The chassis needs an upright lengthwise wall on each side, tying floor plate, deck and running gear together. Take x from the vehicle's middle and z from the ground.

- Floor plate top z 38; deck underside z 217; cross walls butt on at x ±386.
- Rocker pin, 25 mm, at (220, 100): 0.4 kN standing, 1 kN over steps.
- Wheel motor, entering sideways at (0, 100): 62 mm square, plugs 43 above its axis, moving 10 up and down.
- Battery tray, 210 wide, centred at x -256, underside z 67; the pack reaches z 190. Its face plate takes M6 screws at x -326 and -186, z 204.
- Scanner bridges rest at z 172, with M4 screws at x ±422 and ±462.
- Cable grommet, 26 mm, at (-442, 143).
- Castors swivel underneath beyond x ±420, up to z 90.

Dry factory; 400 a year.

Nearly every demand here is a hole in one plane, so the wall is one laser-cut plate of 8 mm S235. It runs full height between x ±390. Beyond that only an arm from z 115 to 172 continues to x ±470: its top carries the bridge, and the castors swivel below it.

The motor window is 110 mm square, from z 50 to 160. The moving motor and its plugs need z 59 to 153. The battery window, 212 x 126 mm, leaves 1 mm each side of the tray. Above it 24 mm of steel remains for the two M6 threads. A further window, 110 x 100 mm, lies at x 315.

The pin presses on its hole with 1000 / (25 x 8) = 5 MPa. That hole is laser-cut at 22 mm only. After welding it is bored in line with the hole in the lug that holds the pin's outer end, then reamed to the 25 mm drawn; a reamer alone would follow a hole that the welds had moved. The bridge screws go into M4 threads in the 8 mm edge. All holes are in both walls, so one drawing serves left and right.

The model, in build123d:

```python
"""Web."""

from build123d import *

HEM = 28
SKIN = 2
SLOT_LOW = 182
SLOT_HIGH = 217
PLATE = 8
GAUGE = 3
PAD_T = 10
BASE_Z = HEM + SKIN
FLOOR = BASE_Z + PLATE
DECK_Z = SLOT_HIGH
WEB_END = 470
BULKHEAD_X = 390
BRIDGE_Z = SLOT_LOW - SKIN - PLATE
BRIDGE_SCREW_X = (422, 462)
MAINS_X = -442
MAINS_Z = 143
MAINS_HOLE = 26
WHEEL_D = 200
AXLE_Z = WHEEL_D / 2
CASTER_HIGH = 105
PIVOT_X = 220
PIVOT_D = 25
BATTERY_X, BATTERY_Z, BATTERY, BATTERY_R, BATTERY_PLAY = -256, 70, (200, 550, 120), 6, 2
BATTERY_HOLES = (140, 0)
BATTERY_SCREW_Z = 204
PITCH = {3: 0.5, 4: 0.7, 5: 0.8, 6: 1, 8: 1.25, 10: 1.5, 12: 1.75}
UP = (0, 0, 1)
LEFT = (0, 1, 0)
BELOW = (Align.CENTER, Align.CENTER, Align.MAX)
BOTH = (1, -1)


def facing(way, points):
    """A place at each point, with its z along way."""
    return [Location(Plane(point, z_dir=way)) for point in points]


def corners(size, z=0, x=0, y=0):
    """The corners of a rectangular hole pattern; two holes if one size is 0."""
    return list(dict.fromkeys((x + a * size[0] / 2, y + b * size[1] / 2, z) for a in BOTH for b in BOTH))


def holes(way, points, d, depth):
    """Holes into the face that looks along way."""
    with Locations(*facing(way, points)):
        Cylinder(d / 2, depth, align=BELOW, mode=Mode.SUBTRACT)


def tapped(way, points, d, depth):
    """Blind threads, drilled three pitches deeper."""
    holes(way, points, d, depth)
    holes(way, points, round(d - PITCH[d], 1), depth + 3 * PITCH[d])


BATTERY_SCREWS = [(x, z) for x, z, _ in corners(BATTERY_HOLES, 0, BATTERY_X, BATTERY_SCREW_Z)]

half = [(BULKHEAD_X, FLOOR), (BULKHEAD_X, CASTER_HIGH + PAD_T), (WEB_END, CASTER_HIGH + PAD_T), (WEB_END, BRIDGE_Z), (BULKHEAD_X, BRIDGE_Z), (BULKHEAD_X, DECK_Z)]
with BuildPart() as web:
    with BuildSketch(Plane.XZ):
        Polygon(*half, *[(-x, z) for x, z in reversed(half)], align=None)
        with Locations((0, AXLE_Z + 5)):  # the wheel motor passes here
            RectangleRounded(110, 110, 20, mode=Mode.SUBTRACT)
        with Locations((315, 128)):
            RectangleRounded(110, 100, 25, mode=Mode.SUBTRACT)
        with Locations((BATTERY_X, BATTERY_Z + BATTERY[2] / 2)):  # the battery and its tray pass here
            RectangleRounded(BATTERY[0] + 2 * (BATTERY_PLAY + GAUGE + 1), BATTERY[2] + 2 * GAUGE, BATTERY_R, mode=Mode.SUBTRACT)
        with Locations((MAINS_X, MAINS_Z)):
            Circle(MAINS_HOLE / 2, mode=Mode.SUBTRACT)
    extrude(amount=PLATE / 2, both=True)
    holes(LEFT, [(x, PLATE / 2, z) for x, z in BATTERY_SCREWS], 6, PLATE)
    holes(LEFT, [(PIVOT_X, PLATE / 2, AXLE_Z)], PIVOT_D, PLATE)
    tapped(UP, [(e * x, 0, BRIDGE_Z) for e in BOTH for x in BRIDGE_SCREW_X], 4, 10)

result = web.part
```
